Two of the four rotors on a 63 g toy quadcopter turn clockwise, seen from above. This is their propeller. Heights are from the ground, on the rotor's axis.

1. Motor shaft: 1.0 mm across, plain, ending at z = 31.6. The motor's bearing stands up to z = 25.0.
2. It runs in a guard ring with a 55 mm bore, whose top is at z = 32. The spokes under it reach z = 26.7 at the ring.
3. Lift: 16 gf in hover and 24 gf at full throttle.
4. The motor gives at most 1.57 mN m, at about 22,300 rpm.
5. A parent must be able to pull it off and push on a new one without tools.
6. It will hit furniture and must bend before it breaks.
7. 200,000 a year.

Blades that strike furniture should give way and spring back, so I mould the propeller in polypropylene. Three blades, 47 mm across, leave 3.8 mm to the ring. The chord is widest at 11 mm, 10 mm out from the axis, where the blade stands at 27°, and it flattens to 17° at the tip. The section is 0.8 mm thick in the middle and 0.25 mm at the edges.

For removal by hand there is only a press fit. A 3 mm stem starts at z = 26.6, 1.6 mm above the bearing. Its bore is 1.0 mm as a guide and 0.95 mm over the last 2 mm, which should need about 35 N; that is to be tested.

The 7.4 mm hub is cored from below round the stem, leaving a 0.85 mm wall. A hole in the dome ends 0.9 mm above that core and thins the dome. The stem stays solid over the shaft's end, 3 mm thick, and may sink a little.

CAD program (build123d, mm):

```python
"""Propeller A."""

import math
from build123d import *

RIB_DRAFT = 1
MOTOR_TOP = 24.6
SHAFT_D, SHAFT_OUT = 1, 7
HUB_D, HUB_TOP, HUB_DOME, HUB_BOTTOM, HUB_FLAT_D = 7.4, 40.5, 36.9, 28.8, 3.2
HUB_HOLE_D, HUB_HOLE_DEPTH = 2.3, 4
HUB_WALL, HUB_POCKET_TOP, STEM_D, STEM_BOTTOM, HUB_PRESS, HUB_GRIP = 0.85, 35.6, 3, 26.6, 0.05, 2
BLADE = [(2.1, 2.4, 36.6, -2.4, 31.4), (4, 3.7, 36.4, -4, 30.6), (6.5, 4.5, 35.8, -4.9, 30), (10, 4.9, 34.7, -5, 29.7),
         (14, 4.6, 33.7, -4.5, 29.8), (19, 3.7, 32.8, -3.6, 30), (23.5, 2.6, 32.1, -2.7, 30.5)]
BLADE_CAMBER = 0.05
BLADE_SECTION = [(0, 0.25), (0.08, 0.62), (0.25, 0.8), (0.5, 0.8), (0.75, 0.75), (0.9, 0.6), (1, 0.25)]


def lean(height, angle):
    return abs(height) * math.tan(math.radians(angle))


def turned(points, arc=360):
    """An outline of (radius, z) revolved about z."""
    with BuildPart() as body:
        with BuildSketch(Plane.XZ):
            with BuildLine():
                Polyline(points, close=True)
            make_face()
        revolve(axis=Axis.Z, revolution_arc=arc)
    return body.part


def post(d, z0, z1, angle=RIB_DRAFT):
    """A drafted round that is d across at z0."""
    return turned([(0, z0), (d / 2, z0), (d / 2 - lean(z1 - z0, angle), z1), (0, z1)])


def camber(row, hand, side=0):
    """Points from the leading to the trailing edge of a blade section: on its middle line, its back (1) or its face (-1)."""
    x, lead_y, lead_z, trail_y, trail_z = row
    chord = math.hypot(lead_y - trail_y, lead_z - trail_z)
    stretch = chord / (lead_y - trail_y)
    return [Vector(x, hand * (lead_y + s * (trail_y - lead_y)), lead_z + s * (trail_z - lead_z) + 4 * s * (1 - s) * BLADE_CAMBER * chord + side * thick / 2 * stretch)
            for s, thick in BLADE_SECTION]


def chord_line(points):
    return Edge.make_spline(points, parameters=[s for s, _ in BLADE_SECTION])


def blade(hand):
    sections = []
    for row in BLADE:
        back, face = camber(row, hand, 1), camber(row, hand, -1)
        sections.append(Wire([chord_line(back), Edge.make_line(back[-1], face[-1]), chord_line(face), Edge.make_line(face[0], back[0])]))
    return Solid.make_loft(sections)


def hub_skin():
    r = HUB_D / 2
    with BuildPart() as hub:
        with BuildSketch(Plane.XZ):
            with BuildLine():
                Polyline((HUB_FLAT_D / 2, HUB_TOP), (0, HUB_TOP), (0, HUB_BOTTOM), (r, HUB_BOTTOM), (r - lean(HUB_DOME - HUB_BOTTOM, 0.5), HUB_DOME))
                TangentArc((r - lean(HUB_DOME - HUB_BOTTOM, 0.5), HUB_DOME), (HUB_FLAT_D / 2, HUB_TOP), tangent=(-lean(1, 0.5), 1))
            make_face()
        revolve(axis=Axis.Z)
        add(turned([(0, HUB_TOP), (HUB_HOLE_D / 2 + 0.1, HUB_TOP), (HUB_HOLE_D / 2, HUB_TOP - 0.2), (HUB_HOLE_D / 2 - 0.07, HUB_TOP - HUB_HOLE_DEPTH), (0, HUB_TOP - HUB_HOLE_DEPTH)]), mode=Mode.SUBTRACT)
    return hub.part


def hub_pocket():
    """Cored from below, round the stem that grips the shaft."""
    return post(HUB_D - 2 * HUB_WALL, HUB_BOTTOM, HUB_POCKET_TOP)


def hub_stem():
    """The bore guides the shaft, and grips only its end: about 35 N put the propeller on or pull it off."""
    guide, grip, end = SHAFT_D / 2, (SHAFT_D - HUB_PRESS) / 2, MOTOR_TOP + SHAFT_OUT
    return turned([(guide + 0.2, STEM_BOTTOM), (STEM_D / 2 - 0.15, STEM_BOTTOM), (STEM_D / 2, HUB_POCKET_TOP), (0, HUB_POCKET_TOP), (0, end), (grip, end),
                   (grip, end - HUB_GRIP), (guide, end - HUB_GRIP - 0.1), (guide, STEM_BOTTOM + 0.3)])


hand = -1

with BuildPart() as prop:
    add(hub_skin())
    with PolarLocations(0, 3):
        add(blade(hand))
    add(hub_pocket(), mode=Mode.SUBTRACT)
    add(hub_stem())

result = prop.part
```
